Front half of a toy robot's left shoulder, please. The shoulder turns with the arm when it swings fore and aft, and lets the arm lift sideways by 70°. Datum is the shoulder's centre: x outward, z up, depth forward from the seam plane.

- Torso: its flank is at x = −14.7. A hub comes out of it along x with a hexagonal key, 12.6 mm over corners, from x = −14.1 to −11.95. A 16 mm flange follows, to −10.7.
- Arm: it ends in a part-disc of 17 mm radius that turns about the fore-and-aft axis, on a 5.15 mm hole. The disc is 4.3 mm deep on each side of the seam. A rubber ring, 5 mm bore and 1.5 mm cord, lies on each face and needs squeezing to 1.2 mm.
- The arm's neck leaves the disc between 84° and 35° below horizontal when the arm hangs.
- Rear half: 4.95 mm sockets with screw wells at (−9, 17), (−9, −19) and the centre.

The level arm loads the joint with 0.03 N m. 60,000 a year; the front is on show.

Two joints meet here: a key that must not slip and a pivot that must rub. The half is injection moulded in ABS and drawn forward, with 1.8 mm walls.

The inboard wall holds half of the hexagon, with 0.03 mm of play, inboard of the hub's flange. Once both halves are closed, the hub can neither turn nor pull out.

At the centre a 7.9 mm post ends 5.5 mm from the seam, so the ring beside the 4.3 mm disc is squeezed to 1.2 mm. A 4.8 mm spigot runs on from the post through the disc to the rear half and is the arm's pivot. A 12 mm screw from behind draws it tight.

Outside is a dome of 20 mm radius. Its slot runs from 84° below horizontal to 35° above, so the neck meets one end when the arm hangs and the other at 70°. A shallow channel continues the slot.

Two more spigots with pilot holes take screws from behind, and the front, which has four vent slots, shows no screws.

CAD program (FreeCAD, mm):

```python
"""Left front shoulder."""

import math
import FreeCAD as App
import Part
from FreeCAD import Vector

WALL = 1.8
FLANK_DRAFT, END_DRAFT = 0.035, 0.02  # slopes of the shells' flanks and ends
LIFT_MOST = 70
BLOCK_CORNERS = (0.5, 0.55, 0.62, 0.6)
BLOCK = [(-14.1, -26.5, 25.5, 23.3), (-4.5, -26.5, 25, 23.3), (-3, -26, 24.5, 22.8), (-2, -24.5, 23, 21.5)]
CREST = [(-13.3, 14), (-13.2, 29.4, 1), (-3.8, 29.4, 1.5), (-2.5, 14)], 11  # outline and half length of the ridge on the block
DOME_R, DOME_SLOT_END, DOME_SLOT_FLOOR = 20, 58, 18.6  # past the arm's stop the slot runs on as a channel
SCREW_L = 8
PIVOT_SCREW_L = 12
PILOT_D, CLEAR_D = 1.82, 2.5
POST_D, WELL_POST_D = 5.4, 7.9
SPIGOT_D, SPIGOT_L, SEAT = 4.8, 1.2, 1.8
SQUEEZED = 1.2
VENT_X, VENTS = (-11.8, -6.4), (-3.8, -1, 1.8, 4.6)
HUB_KEY = 12.6
NECK = (-84, -35)
NECK_Y = 4.3
SHOULDER_SCREWS = [(-9, 17), (-9, -19)]


def flowing(rows, step=0.2):
    """Close rows on curves that pass through the given ones and never overshoot them."""
    rates = [[(v - u) / (b[0] - a[0]) for u, v in zip(a, b)] for a, b in zip(rows, rows[1:])]
    inner = [[2 * p * q / (p + q) if p * q > 0 else 0 for p, q in zip(a, b)] for a, b in zip(rates, rates[1:])]
    slopes, out = [rates[0], *inner, rates[-1]], []
    for a, b, p, q in zip(rows, rows[1:], slopes, slopes[1:]):
        h = b[0] - a[0]
        count = max(round(h / step), 2)
        for t in (i / count for i in range(count)):
            out.append([(1 + 2 * t) * (1 - t) ** 2 * u + t * (1 - t) ** 2 * h * m + t * t * (3 - 2 * t) * v + t * t * (t - 1) * h * n for u, v, m, n in zip(a, b, p, q)])
    return out + [list(rows[-1])]


def hollowed(rows, wall):
    """The rows of the room inside: it stops short of the closed ends."""
    out = []
    for k, row in enumerate(rows):
        if row[0] < rows[0][0] + wall or row[0] > rows[-1][0] - wall:
            continue
        near = [(r, math.sqrt(wall ** 2 - (r[0] - row[0]) ** 2)) for r in rows[max(k - 20, 0):k + 21] if abs(r[0] - row[0]) < wall]
        low, high, top = max(r[1] + w for r, w in near), min(r[2] - w for r, w in near), min(r[3] - w for r, w in near)
        if high - low > 2 and top > 1:
            out.append([row[0], low, high, top, *row[4:]])
    return out


def spaced(rows, pitch):
    """Rows at even distances along the surface."""
    run = [0]
    for a, b in zip(rows, rows[1:]):
        run.append(run[-1] + math.hypot(b[0] - a[0], max(abs(b[i] - a[i]) for i in (1, 2, 3))))
    count, out = max(round(run[-1] / pitch), 5), []
    for s in (run[-1] * i / count for i in range(count + 1)):
        k = min(sum(r <= s for r in run), len(rows) - 1)
        t = (s - run[k - 1]) / (run[k] - run[k - 1])
        out.append([u + (v - u) * t for u, v in zip(rows[k - 1], rows[k])])
    return out


def arch(row, tilt, lean, foot):
    """The closed wire of one half section; its flanks lean in for draft and start at the height foot."""
    x, low, high, top, low_u, low_h, high_u, high_h, full = row
    mid, half = (low + high) / 2, (high - low) / 2
    corners = [(low, top * (1 - low_h)), (low + half * low_u, top), (high - half * high_u, top), (high, top * (1 - high_h))]
    between = [(low, foot), *(((a[0] + b[0]) / 2, (a[1] + b[1]) / 2) for a, b in zip(corners, corners[1:])), (high, foot)]
    poles = [(m[0] + (c[0] - m[0]) * full, m[1] + (c[1] - m[1]) * full) for k, c in enumerate(corners) for m in between[k:k + 2]]
    poles = [(mid + (u - mid) * (1 - min(lean / half, 0.4 / top) * h), h) for u, h in (between[0], *poles, between[-1])]
    spots = [Vector(x + tilt * h, -h, u) for u, h in poles]
    curve = Part.BSplineCurve()
    curve.buildFromPolesMultsKnots(spots, [4, 2, 2, 2, 4], [0, 1, 2, 3, 4], False, 3)
    return Part.Wire([curve.toShape(), Part.makeLine(spots[-1], spots[0])])


def sculpted(rows, wall=0.0, pitch=1.5, foot=0.4):
    """A smooth half body through rows, drafted from the seam and reaching a little past it. With wall: the room inside."""
    fine = flowing(rows)
    rows = spaced(hollowed(fine, wall) if wall else fine, pitch)
    first, last, wires = rows[0][0], rows[-1][0], []
    for k, row in enumerate(rows):
        a, b = rows[max(k - 1, 0)], rows[min(k + 1, len(rows) - 1)]
        steep = min(math.hypot(1, max(abs(b[1] - a[1]), abs(b[2] - a[2])) / (b[0] - a[0])), 3)
        share = (row[0] - first) / (last - first)
        wires.append(arch(row, END_DRAFT * (1 - 2 * share), FLANK_DRAFT * steep, -foot - wall / 4))
    return Part.makeLoft(wires, True, False, False, 8)


def grown(points, by):
    """A polygon with every side moved outward."""
    turn = math.copysign(1, sum(a[0] * b[1] - b[0] * a[1] for a, b in zip(points, [*points[1:], points[0]])))
    out = []
    for a, b, c in zip([points[-1], *points], points, [*points[1:], points[0]]):
        m, n = (Vector(q[1] - p[1], p[0] - q[0], 0).normalize() * turn for p, q in ((a, b), (b, c)))
        shift = (m + n) * (by / (1 + m.dot(n)))
        out.append((b[0] + shift.x, b[1] + shift.y, *(r + by if r + by > 0.2 else 0.2 for r in b[2:])))
    return out


def outline(y, points):
    """A closed wire through (x, z) or (x, z, corner radius)."""
    spots, ends = [Vector(p[0], y, p[1]) for p in points], []
    for k, p in enumerate(points):
        back, on = ((spots[i] - spots[k]).normalize() for i in (k - 1, (k + 1) % len(points)))
        half = back.getAngle(on) / 2
        r = p[2] if len(p) > 2 else 0
        crown = (back + on).normalize() * (r / math.sin(half) - r) if r else Vector()
        ends.append((spots[k] + back * (r / math.tan(half)), spots[k] + crown, spots[k] + on * (r / math.tan(half)), r))
    edges = []
    for (a, m, b, r), after in zip(ends, [*ends[1:], ends[0]]):
        if r:
            edges.append(Part.Arc(a, m, b).toShape())
        edges.append(Part.makeLine(b, after[0]))
    return Part.Wire(edges)


def prism(start, end, points, draft):
    """An outline drawn along y from start to end; it widens on its way."""
    far = grown(points, abs(end - start) * math.tan(math.radians(draft)))
    return Part.makeLoft([outline(start, points), outline(end, far)], True, True)


def oblong(u0, u1, v0, v1, r=0):
    return [(u, v, r) if r else (u, v) for u, v in ((u0, v0), (u1, v0), (u1, v1), (u0, v1))]


def polar(centre, r, angle):
    return centre[0] + r * math.cos(math.radians(angle)), centre[1] + r * math.sin(math.radians(angle))


def hexagon(r):
    return [polar((0, 0), r, 90 + 60 * k) for k in range(6)]


def sector(centre, r, start, end, steps=6):
    """An outline from the centre round an arc."""
    return [centre, *(polar(centre, r, start + (end - start) * k / steps) for k in range(steps + 1))]


def pin(start, end, at, d, draft=0.0):
    """A round bar along y, d across at start; with draft it widens on its way."""
    base, way, length = Vector(at[0], start, at[1]), Vector(0, math.copysign(1, end - start), 0), abs(end - start)
    if draft:
        return Part.makeCone(d / 2, d / 2 + length * math.tan(math.radians(draft)), length, base, way)
    return Part.makeCylinder(d / 2, length, base, way)


def shoulder_skin(wall=0.0):
    dome = Part.makeSphere(DOME_R - wall)
    dome.Placement = App.Placement(Vector(), App.Rotation(Vector(-1, 0, 0), Vector(0, 0, 1), Vector(0, 1, 0), "ZXY"))
    dome = dome.common(Part.makeBox(100, 100, 100, Vector(-8, 0.3 + wall / 2 - 100, -50)))
    ridge, reach = CREST
    inset = [(x + wall * (1 if x < -9 else -1), z - wall, *r) for x, z, *r in ridge]
    crest = Part.makeLoft([outline(-depth, [(x + (narrower / 2 if x < -9 else -narrower), z - drop * (z > 20), *r) for x, z, *r in inset])
                           for depth, narrower, drop in ((-0.2 - wall / 4, 0, 0), (reach - wall / 2, 0.6, 1.2), (reach + 5 - wall, 1.4, 9))], True, True)
    return sculpted([(*row, *BLOCK_CORNERS, 0.64) for row in BLOCK], wall).fuse([dome, crest])


def channel(wall, draft):
    """The run of the slot past the arm's stop."""
    stop = NECK[1] + LIFT_MOST
    return prism(-(NECK_Y + 0.3 + wall), 1, sector((0, 0), 30, stop - 3, DOME_SLOT_END + 4 * wall, 2), draft).cut(
        pin(2, -9, (0, 0), 2 * (DOME_SLOT_FLOOR - wall), draft))


def pilot(skin, at):
    """A pilot hole that stops short of the skin."""
    line = Part.makeLine(Vector(at[0], SPIGOT_L, at[1]), Vector(at[0], -50, at[1]))
    reach = SPIGOT_L - min(v.Y for v in line.common(skin).Vertexes)
    length = min(max(reach - 2.8, SCREW_L - SEAT + 0.7), 20)
    return pin(SPIGOT_L + 0.1, SPIGOT_L + 0.1 - length, at, PILOT_D, -0.55)


def make_left_front_shoulder():
    skin = shoulder_skin()
    face = BLOCK[0][0]
    grip = NECK_Y + SQUEEZED  # half the room between the pivot's posts
    pivot_tip = grip + SPIGOT_L
    bore = PIVOT_SCREW_L - SCREW_L

    # the room inside, less the posts and ribs that stand in it
    posts = [pin(2, -45, p, POST_D, 0.55) for p in SHOULDER_SCREWS] + [pin(-grip, -45, (0, 0), WELL_POST_D, 0.55)]
    webs = [prism(2, -25, oblong(face - 1, x, z - 1.6, z + 1.6), 0.55) for x, z in SHOULDER_SCREWS]
    room = shoulder_skin(WALL).cut(posts + webs + [channel(1.1, -1)])

    part = skin.cut(channel(0, 1)).cut(room)
    part = part.cut(Part.makeBox(100, 50, 100, Vector(-50, 0, -50)))
    part = part.cut(prism(-(NECK_Y + 0.3), 1, sector((0, 0), 30, NECK[0], NECK[1] + LIFT_MOST, 3), 1))
    key = [Vector(face - 1, y, z) for y, z in hexagon(HUB_KEY / 2 + 0.03)]
    part = part.cut(Part.Face(Part.makePolygon(key + key[:1])).extrude(Vector(4, 0, 0)))

    spigots = [pin(SPIGOT_L, -0.7, p, SPIGOT_D, 0.55) for p in SHOULDER_SCREWS]
    spigots.append(pin(pivot_tip, -grip - 0.7, (0, 0), SPIGOT_D, 0.55))
    part = part.fuse(spigots).removeSplitter()
    part = part.cut([prism(-18.5, -30, oblong(*VENT_X, z - 0.8, z + 0.8, 0.6), 1) for z in VENTS])

    holes = [pilot(skin, p) for p in SHOULDER_SCREWS]
    holes.append(pin(pivot_tip + 0.1, pivot_tip + 0.1 - (19 + bore), (0, 0), PILOT_D, -0.55))
    holes.append(pin(pivot_tip + 0.1, pivot_tip - bore, (0, 0), CLEAR_D - 0.1))  # clears the longer screw
    return part.cut(holes).removeSplitter()


result = make_left_front_shoulder()
Part.show(result)
```
